Both ends of a vacuum gripper's bars need a closure that also carries their fittings. The bar is 116 mm wide and 48 mm high, with a soft gasket on its end, 1.6 mm thick when pressed. Measured from the middle of the bar's underside, it has M4 threads, 12 mm deep, at (±51, 32) and (±52, 6), and 18 mm bores at (±18, 30). In line with each bore goes an M12 screw-in part: a plug, a vacuum switch or an ejector cartridge. One bore holds 6 bar; the rest of the bar is under vacuum. The bar's ends may bump against cartons, so no screw head should stand out. Nuts in two open slots along the bar's top, at x = ±36, must not slide out of its end. A year's output takes 1,200.

Pressure is mild: 0.6 N/mm² on an 18 mm bore pushes with 153 N, shared by four M4 screws. The M12 fittings set the thickness. 10 mm gives them more than four turns of thread, and makes the plate stiff enough to press the gasket evenly.

I mill it from 6061-T6 flat bar in two set-ups and paint it. One pattern, the same left and right, fits both ends and takes any of the three fittings.

The outline is 120 x 53 mm, so it covers the bar by 2 mm at each side and 1 mm below, and shields the gasket's edge. Toward both sides it stands up to 4 mm above the bar, and it closes the slots' ends. Between the slots the top edge dips to the bar's height. Outer corners are rounded to 7 mm.

Counterbores 8 mm wide and 4.4 mm deep sink the M4 heads, and leave 5.6 mm of metal under them.

The model, in build123d:

```python
"""End plate."""

import math
from functools import cache
from types import SimpleNamespace as Sizes
from build123d import *

CLEARANCE = {2: 2.4, 3: 3.4, 4: 4.5, 5: 5.5, 6: 6.6, 8: 9, 10: 11, 12: 13.5}
DRILL_POINT = 118
BAR = Sizes(w=116, h=48, length=280, x=88, shoulder=14, floor=6, wall=3.5, bore=9, bore_x=18, bore_z=30, slot_x=36, slot=(6.4, 2.5, 11, 11), nut=6.5,
            screws=[(51, 32), (52, 6)], screw=4, thread=12, port_y=126, port=8)
END_PLATE = Sizes(w=120, h=53, t=10, corner=7, notch=(56, 4), port=12, counterbore=(8, 4.4))
Z = Vector(0, 0, 1)


def chamfered(points):
    """A polygon whose corners (a, b, c) are broken by c."""
    out = []
    for before, point, after in zip([points[-1], *points], points, [*points[1:], points[0]]):
        corner = Vector(*point[:2])
        if len(point) == 2:
            out.append(point)
        else:
            out += [tuple(corner + (Vector(*other[:2]) - corner).normalized() * point[2])[:2] for other in (before, after)]
    return out


def outline(points, plane=Plane.XY):
    """A polygon whose corners (a, b, r) are rounded by r."""
    with BuildSketch(plane) as sketch:
        with BuildLine():
            Polyline(*[p[:2] for p in points], close=True)
        make_face()
        for a, b, radius in (p for p in points if len(p) == 3):
            fillet(sketch.vertices().sort_by_distance((a, b, 0))[0], radius)
    return sketch.sketch


def turned(points, mode=Mode.ADD):
    """Revolves a half section (radius, z) about z."""
    return revolve(outline(chamfered(points), Plane.XZ), Axis.Z, mode=mode)


@cache
def drill_shape(steps):
    with BuildPart() as shape:
        turned(list(steps))
    return shape.part


def holes(places, d, depth, head=None, sunk=None, blind=False):
    """Drilled holes down the z of each place; head: (diameter, depth) of a counterbore; sunk: diameter of a 90 degree countersink."""
    r, top = d / 2, 0.5
    mouth = [(head[0] / 2, top), (head[0] / 2, -head[1]), (r, -head[1])] if head else [(sunk / 2 + top, top), (r, r - sunk / 2)] if sunk else [(r, top)]
    tip = r / math.tan(math.radians(DRILL_POINT / 2)) * blind
    with Locations(*places):
        add(drill_shape(((0, top), *mouth, (r, -depth), (0, -depth - tip))), mode=Mode.SUBTRACT)


def mirrored(points):
    return [(side * a, *rest) for side in (1, -1) for a, *rest in points]


def end_screws(z):
    return [Pos(x, y, z) for x, y in mirrored(BAR.screws)]


def end_ports(z):
    return [Pos(x, y, z) for x, y in mirrored([(BAR.bore_x, BAR.bore_z)])]


def end_plate_outline():
    e, top = END_PLATE, END_PLATE.h - 1
    notch, deep = e.notch[0] / 2, e.notch[1]
    right = [(e.w / 2, -1, e.corner), (e.w / 2, top, e.corner), (notch + 2 * deep, top, 6), (notch, top - deep, 6)]
    return outline(right + [(-x, y, r) for x, y, r in right[::-1]])


e = END_PLATE
with BuildPart() as plate:
    extrude(end_plate_outline(), e.t, dir=Z)
    holes(end_screws(e.t), CLEARANCE[BAR.screw], e.t, head=e.counterbore)
    holes(end_ports(e.t), e.port, e.t)

result = plate.part
```
